In a drone's release this part holds the load's link, a ring of 1.5 mm wire, and drops it when a pawl lifts. It turns on a 3 mm pin, the datum (x aft, y up), in a gap 3.5 mm wide. The link is pushed up a slot between x = 8 and 20, whose aft wall slopes in from y = -7 to a guide at x = 12.5 from y = 2 up to the slot's top at y = 6. It must shut the part by its own push, and then bears on it at (10.5, 1.3) with a pull of 15 N. The pawl turns about (-8.5, 14); its toe, an arc of 14 mm radius, blocks the part at y = 0, near x = -8.5. Stop pins of 3 mm at (5, 8.6) and (0.7, -12.3) must end its travel 4 degrees past shut and 70 degrees open. A spring's hook of 0.7 mm wire, parallel to the pin, pulls at 7.5 mm radius and 220 degrees. It works in open air with some dust; 50 a year.

The link has to shut this part and then hang on it, which calls for a fork with two unlike prongs. The lower one is short, 3.5 mm wide, and swings under the wire. The upper one is longer and bent by 35 degrees: with the claw open it lies across the slot, its tip near x = 19, so a rising link cannot miss it. The gap of 3 mm takes the 1.5 mm wire loosely.

Opposite the fork, a tooth face meets the pawl, which bears 15 × 10.5 / 8.5 = 18.5 N from the load. From there a rim of 10 mm radius runs on for 80 degrees and keeps the pawl lifted while the claw is open.

Stresses are low, but the tooth and the fork rub, so I use stainless 420: milled, hardened, then ground on its faces and in its 3.05 mm bore. At 3 mm thick it has 0.25 mm on each side. A 2 mm hole takes the spring's hook.

The part in FreeCAD (millimetres):

```python
"""Claw."""

import math
import FreeCAD as App
import Part
from FreeCAD import Vector


def polar(radius, angle):
    return Vector(radius * math.cos(math.radians(angle)), radius * math.sin(math.radians(angle)), 0)


def corners(solid, *places):
    """The solid's upright edges that lie nearest to these places."""
    return [min(solid.Edges, key=lambda e: e.CenterOfMass.distanceToPoint(p)) for p in places]


LEVER_T = 3
PIN_D = 3
PIN_BORE = 3.05
HUB_R, LOCK_R, LOCK_ANGLES, ROOT_R = 5.5, 10, (180, 260), 1.1
FORK_ANGLE, FORK_R, FORK_GAP, PRONG_W = 15, 10.5, 3, 3.5
HOLD_PRONG, PUSH_PRONG, PUSH_BEND, PUSH_L = 15, 13, 35, 11
PAWL_PIN = Vector(-8.5, 14, 0)
SERVO_AXIS = Vector(-28, 0, 0)
CAM_BASE_R = 9.5
TAIL_PIN = SERVO_AXIS + Vector(0, CAM_BASE_R + PIN_D / 2, 0)
HOOK_R = 7.5
HOOK_HOLE = 2
TAIL = TAIL_PIN - PAWL_PIN
HOOK_ANGLES = (220, math.degrees(math.atan2(TAIL.y, TAIL.x)))  # on the claw, on the pawl


def fork(along, across):
    """A place measured along and across the claw's fork."""
    return polar(along, FORK_ANGLE) + polar(across, FORK_ANGLE + 90)


gap, back = FORK_GAP / 2, FORK_GAP / 2 + PRONG_W
push = FORK_ANGLE + PUSH_BEND
push_tip = fork(PUSH_PRONG, gap) + polar(PUSH_L, push)
push_back = push_tip + polar(PRONG_W - 1, push + 90)
knee = fork(PUSH_PRONG - 1.5, back)
hub_start = fork(math.sqrt(HUB_R**2 - back**2), back)
hub_end = Vector(-HUB_R, 0, 0)
rim_start, rim_end = polar(LOCK_R, LOCK_ANGLES[0]), polar(LOCK_R, LOCK_ANGLES[1])

rim = Part.Arc(rim_start, polar(LOCK_R, sum(LOCK_ANGLES) / 2), rim_end).toShape()
hold_prong = Part.makePolygon([
    rim_end, fork(3, -back), fork(HOLD_PRONG - 2, -back),
    fork(HOLD_PRONG, -gap - 1.5), fork(HOLD_PRONG, -gap), fork(FORK_R, -gap),
])
fork_root = Part.Arc(fork(FORK_R, -gap), fork(FORK_R - gap, 0), fork(FORK_R, gap)).toShape()
push_prong = Part.makePolygon([
    fork(FORK_R, gap), fork(PUSH_PRONG, gap), push_tip, push_back, knee, hub_start,
])
hub = Part.Arc(hub_start, polar(HUB_R, 130), hub_end).toShape()
lock_side = Part.makeLine(hub_end, rim_start)

plan = Part.Face(Part.Wire(
    [rim] + hold_prong.Edges + [fork_root] + push_prong.Edges + [hub, lock_side]
))
plan.translate(Vector(0, 0, -LEVER_T / 2))
claw = plan.extrude(Vector(0, 0, LEVER_T))

claw = claw.makeFillet(ROOT_R, corners(claw, hub_end, fork(3, -back), knee, hub_start))
claw = claw.makeFillet(1, corners(claw, push_tip, push_back, fork(PUSH_PRONG, gap), fork(HOLD_PRONG, -gap), rim_end))

below = Vector(0, 0, -LEVER_T)
claw = claw.cut(Part.makeCylinder(PIN_BORE / 2, 2 * LEVER_T, below))
claw = claw.cut(Part.makeCylinder(HOOK_HOLE / 2, 2 * LEVER_T, polar(HOOK_R, HOOK_ANGLES[0]) + below))

result = claw
Part.show(result)
```
